The top of an indoor delivery robot needs a lid, 2,000 a year, that carries a touchscreen, lets two cameras look forward and a radio aerial work beneath it, and bears 200 N from a leaning guest. Taking the door spindle's axis and the head plate's upper face as datum (y rearward, z up, mm), it closes a bowed body mouth 379 × 419 with its rim at z 24 and, inside that, a flange whose top is at z 18. The mouth's front is cut away for the door, about 310 wide, and there the lid comes down to a light strip at z −6. It stands on four 14 mm pegs, clipped into rubber grommets in the head plate, with M3 threads at (±100, −91) and (±100, 25), z 30; and behind the body it covers a steel grip plate, 100 wide, reaching y 266 at z 15, with screw holes from below at (±30, 256). The screen's glass is 212 × 138 × 2, centred at y −33, with a 182 × 118 panel below it, and the cameras need a window of 170 × 25 centred at z 10 in the front.

It must be stiff, take knocks and let radio through, which rules out metal. I mould it in PC-ABS with a roof about 3 mm thick.

The roof rises 11 mm above the surrounding ledge to make room for the screen, whose glass lies flush in a 2 mm step. Under the glass, four wells with 3 mm floors stand on the pegs, so a leaning guest's force goes down into them. The glass then hides the peg screws. Their holes are 5.2 mm, for metal bushes that keep screw force off the plastic.

At the front the cover turns down into a sloping brow with the camera opening. That opening faces forward, across the mould's draw, so it needs one slide.

At the rear a hollow tab 116 mm wide covers the grip plate. Two bosses inside it stand on the plate and take tapping screws from below, where they can't be seen. The plate, not the tab, takes the hand's pull.

CAD program (build123d, mm):

```python
"""Top cover. Here z counts from the floor: the head plate's upper face, the brief's datum, is at z 881."""

import functools
import math
from build123d import *

BODY_PLAN = (235, 255, 410, 370, 140)
PLATEAU_PLAN, PLATEAU_Y = (158, 156, 330, 300, 100), -3
WALL, SEAM = 3, 0.4
PAN_Z = 277
PAN_TOP = 296
LEAN = 2  # body and door narrow upward by this angle
SHOULDER_Z, CREST_Z, CREST_OUT = 880, 905, -45.5
HEIGHT, LEDGE_Z = 920, 909
BROW_R, BROW_Y, BROW_Z, BROW_RUN, BROW_X = 250, 52, 875, 16, 148  # an arc about (0, BROW_Y)
BROW_ROUND, CHEEK_ROUND, TAB_ROOT_ROUND = 8, 5, 16
TAB_W, TAB_Y, TAB_Z, TAB_TOP = 116, 272, 894, 908.4
SCREEN_Y, SCREEN_W, SCREEN_L, GLASS_W, GLASS_L, GLASS_T = -33, 172, 108, 212, 138, 2
CAMERA_WINDOW_W, CAMERA_WINDOW_H, CAMERA_WINDOW_Z = 170, 25, 891  # flush and black
HEAD_Z = 878
PLATE_T = 3
HEAD_TOP = HEAD_Z + PLATE_T
FLANGE_Z = HEAD_TOP + 15
TAB_SCREWS = [(-30, 256), (30, 256)]
COVER_SCREWS, COVER_SEAT_Z = [(x, SCREEN_Y + y) for x in (-100, 100) for y in (-58, 58)], HEAD_TOP + 30
LIMITERS = {3: (5, 7), 4: (6, 9)}
LIMITER_HOLE = {size: sleeve + 0.2 for size, (sleeve, _) in LIMITERS.items()}
CUT = Mode.SUBTRACT


def tan(degrees):
    return math.tan(math.radians(degrees))


def level(z):
    return Plane.XY.offset(z)


def ahead(y, z=0, x=0):
    """An upright plane that faces forward."""
    return Plane((x, y, z), (1, 0, 0), (0, -1, 0))


def contour(corners, closed=True):
    """Lines through corners (u, v); a corner (u, v, r) is rounded."""
    points, runs = [Vector(c[:2]) for c in corners], []
    for k, (corner, p) in enumerate(zip(corners, points)):
        if len(corner) < 3:
            runs.append([p])
            continue
        a, b = (points[k - 1] - p).normalized(), (points[(k + 1) % len(points)] - p).normalized()
        half = math.acos(a.dot(b)) / 2
        reach, rise = corner[2] / math.tan(half), corner[2] / math.sin(half) - corner[2]
        runs.append([p + a * reach, p + (a + b).normalized() * rise, p + b * reach])
    found = []
    for k, run in enumerate(runs):
        if len(run) == 3:
            found.append(Edge.make_three_point_arc(*run))
        if (closed or k + 1 < len(runs)) and (run[-1] - runs[(k + 1) % len(runs)][0]).length > 1e-6:
            found.append(Edge.make_line(run[-1], runs[(k + 1) % len(runs)][0]))
    return found


def outline(corners):
    face = Face(Wire(contour(corners)))
    return face if face.normal_at().Z > 0 else -face


def inset(profile, wall):
    """The profile a wall further in."""
    points = [Vector(c[:2]) for c in profile]
    inward = [Vector(0, 0, 1).cross(b - a).normalized() for a, b in zip(points, points[1:])]
    moved = []
    for corner, p, m, n in zip(profile, points, inward[:1] + inward, inward + inward[-1:]):
        q = p + (m + n) * (wall / (1 + m.dot(n)))
        moved.append((q.X, q.Y, *[r - math.copysign(1, m.cross(n).Z) * wall for r in corner[2:]]))
    return moved


def plan_arcs(plan):
    """The eight tangent arcs of a plan: centre, radius, first angle, last angle."""
    half_w, half_l, side_r, end_r, corner_r = plan
    side, end = Vector(half_w - side_r, 0), Vector(0, half_l - end_r)
    span, way = (end - side).length, (end - side).normalized()
    along = ((side_r - corner_r) ** 2 - (end_r - corner_r) ** 2 + span ** 2) / (2 * span)
    corner = side + way * along + Vector(-way.Y, way.X) * math.sqrt((side_r - corner_r) ** 2 - along ** 2)
    a, b = (math.degrees(math.atan2((corner - c).Y, (corner - c).X)) for c in (side, end))
    half = [(side, side_r, -a, a), (corner, corner_r, a, b), (end, end_r, b, 180 - b), (Vector(-corner.X, corner.Y), corner_r, 180 - b, 180 - a)]
    return half + [(-c, r, first + 180, last + 180) for c, r, first, last in half]


def plan_face(out, plan=BODY_PLAN):
    return Face(Wire([Edge.make_circle(r + out, Plane(c), first, last) for c, r, first, last in plan_arcs(plan)]))


def skin(profile, plan=BODY_PLAN, ring=False):
    """A profile of (out, z) carried round the plan: a full body, or a ring if the profile is a closed section."""
    walls = []
    for centre, radius, first, last in plan_arcs(plan):
        way = Vector(1, 0).rotate(Axis.Z, first)
        section = Plane(centre + way * radius, way, way.cross(Vector(0, 0, 1)))
        walls += [Face.revolve(section * edge, last - first, Axis(centre, (0, 0, 1))) for edge in contour(profile, ring)]
    lids = [] if ring else [Pos(0, 0, z) * plan_face(out, plan) for out, z in (profile[0], profile[-1])]
    return Solid(Shell(Face.sew_faces(walls + lids)[0])).fix()


def turned(corners, first=0, last=360, y=0):
    """A section of (radius, z) swung about an upright axis; angles count from straight ahead."""
    return Pos(0, y) * Rot(0, 0, first - 90) * Solid.revolve(Plane.XZ * outline(corners), last - first, Axis.Z)


def flared(plane, width, height, radius, depth, draft):
    """A rounded pad that widens by the draft angle as it leaves the plane."""
    with BuildPart() as pad:
        with BuildSketch(plane):
            RectangleRounded(width, height, radius)
        extrude(amount=depth, taper=-draft)
    return pad.part


def cone(plane, diameter, depth, draft):
    return Solid.make_cone(diameter / 2, diameter / 2 + depth * tan(draft), depth, plane)


def body_out(z):
    return -(z - PAN_Z) * tan(LEAN)


BODY_PROFILE = [(body_out(PAN_TOP), PAN_TOP), (body_out(SHOULDER_Z), SHOULDER_Z, 50), (-34, CREST_Z - 2, 20), (CREST_OUT, CREST_Z)]
LEDGE_PROFILE = [(CREST_OUT - 1, FLANGE_Z + WALL + SEAM), (CREST_OUT - 1.4, LEDGE_Z, 5), (-70, LEDGE_Z)]
PLATEAU_PROFILE = [(12, LEDGE_Z - 2), (0, HEIGHT, 4), (-20, HEIGHT)]


@functools.cache
def body_form(depth=0):
    """All that lies deeper than depth under the body's skin."""
    return skin(inset(BODY_PROFILE, depth))


def brow_radius(z):
    return BROW_R - (z - BROW_Z) * BROW_RUN / (LEDGE_Z - BROW_Z)


def brow_form(depth=0, low=BROW_Z - 10, high=HEIGHT + 5):
    return turned([(0, low), (brow_radius(low) - depth, low), (brow_radius(high) - depth, high), (0, high)], -70, 70, BROW_Y)


def between_cheeks(wider=0):
    """The room between the two cheeks that flank the brow."""
    half = BROW_X + wider
    return Solid.extrude(ahead(-100) * outline([(half, BROW_Z - 1), (half + 1, LEDGE_Z + 1), (-half - 1, LEDGE_Z + 1), (-half, BROW_Z - 1)]), (0, -150, 0))


def before_brow():
    """The room ahead of the brow; brow and cheeks roll over into the ledge."""
    low, high = LEDGE_Z - 0.4, LEDGE_Z + 0.2
    cheek = [(BROW_X, BROW_Z - 1), (BROW_X + (low - BROW_Z + 1) / (LEDGE_Z - BROW_Z + 2), low, CHEEK_ROUND), (BROW_X + CHEEK_ROUND + 4, high)]
    room = Solid.extrude(ahead(-100) * outline(cheek + [(-x, *rest) for x, *rest in cheek[::-1]]), (0, -150, 0))
    brow = [(0, BROW_Z - 10), (brow_radius(BROW_Z - 10), BROW_Z - 10), (brow_radius(low), low, BROW_ROUND), (brow_radius(low) - BROW_ROUND, LEDGE_Z + 0.5), (0, LEDGE_Z + 0.5)]
    return room - turned(brow, -70, 70, BROW_Y)


def tab_form(depth=0):
    """The tab behind the top, by which staff push and pull the robot."""
    flank = [(TAB_W / 2 + 33, 188), (TAB_W / 2 + 7.5, 209, TAB_ROOT_ROUND), (TAB_W / 2, TAB_Y, 18)]
    with BuildPart() as tab:
        with BuildSketch(level(TAB_Z - depth)):
            add(outline(inset(flank + [(-x, *rest) for x, *rest in flank[::-1]], depth)))
        extrude(amount=TAB_TOP - TAB_Z)
        draft(tab.faces().sort_by(Axis.Z)[1:-1], level(TAB_Z - depth), 3)
        fillet(tab.edges().group_by(Axis.Z)[-1].sort_by(Axis.Y)[1:], 2.8 - depth)
    return tab.part


def camera_opening(gap=0):
    return flared(ahead(-160, CAMERA_WINDOW_Z), CAMERA_WINDOW_W - 2 * gap, CAMERA_WINDOW_H - 2 * gap, 5 - gap, 50, 1)


glass_seat = Plane((0, SCREEN_Y, HEIGHT - GLASS_T))
with BuildPart() as cover:
    add(skin(LEDGE_PROFILE))
    add(tab_form() - tab_form(2.5) - body_form(-SEAM))
    add(tab_form(0.5) & skin([(CREST_OUT - 0.9, LEDGE_PROFILE[0][1]), (CREST_OUT - 0.75, TAB_TOP - 2)]))
    with Locations((0, PLATEAU_Y)):
        add(skin(PLATEAU_PROFILE, PLATEAU_PLAN))
        add(skin([(10, LEDGE_Z - 4), (-1.3, HEIGHT - WALL)], PLATEAU_PLAN), mode=CUT)
    add(skin([(CREST_OUT - 3.7, FLANGE_Z), (CREST_OUT - 4.3, LEDGE_Z - WALL, 2), (-60, LEDGE_Z - WALL)]), mode=CUT)
    chin = skin([(CREST_OUT - 2.4, BROW_Z), (CREST_OUT - 1.8, LEDGE_Z - 6), (CREST_OUT - 4, LEDGE_Z - 1.5)])
    add((between_cheeks(WALL) & chin) - brow_form(3.3))  # the brow and its cheeks
    add(before_brow(), mode=CUT)
    add(camera_opening(), mode=CUT)
    for x, y in TAB_SCREWS:  # bosses that stand on the tab plate
        add(cone(Plane((x, y, FLANGE_Z)), 6, TAB_TOP - FLANGE_Z - 2, 1))
        add(cone(Plane((x, y, FLANGE_Z)), 2.3, TAB_TOP - FLANGE_Z - 2, -0.6), mode=CUT)
    add(flared(glass_seat.offset(-2.2), GLASS_W + 4, GLASS_L + 4, 4, 2, 10))  # the touchscreen lies flush in a step
    add(flared(glass_seat, GLASS_W + SEAM, GLASS_L + SEAM, 2.2, 3, 2), mode=CUT)
    for x, y in COVER_SCREWS:  # wells under the glass for the pegs' screws
        add(cone(Plane((x, y, COVER_SEAT_Z)), 12, 6, 2))
        add(cone(Plane((x, y, COVER_SEAT_Z + WALL)), 8, 6, 2), mode=CUT)
    with BuildSketch(level(COVER_SEAT_Z)):
        with Locations(COVER_SCREWS):
            Circle(LIMITER_HOLE[3] / 2)
        with Locations((0, SCREEN_Y)):
            RectangleRounded(SCREEN_W + 12, SCREEN_L + 12, 2)
    extrude(amount=HEIGHT - COVER_SEAT_Z, mode=CUT)

result = cover.part
```
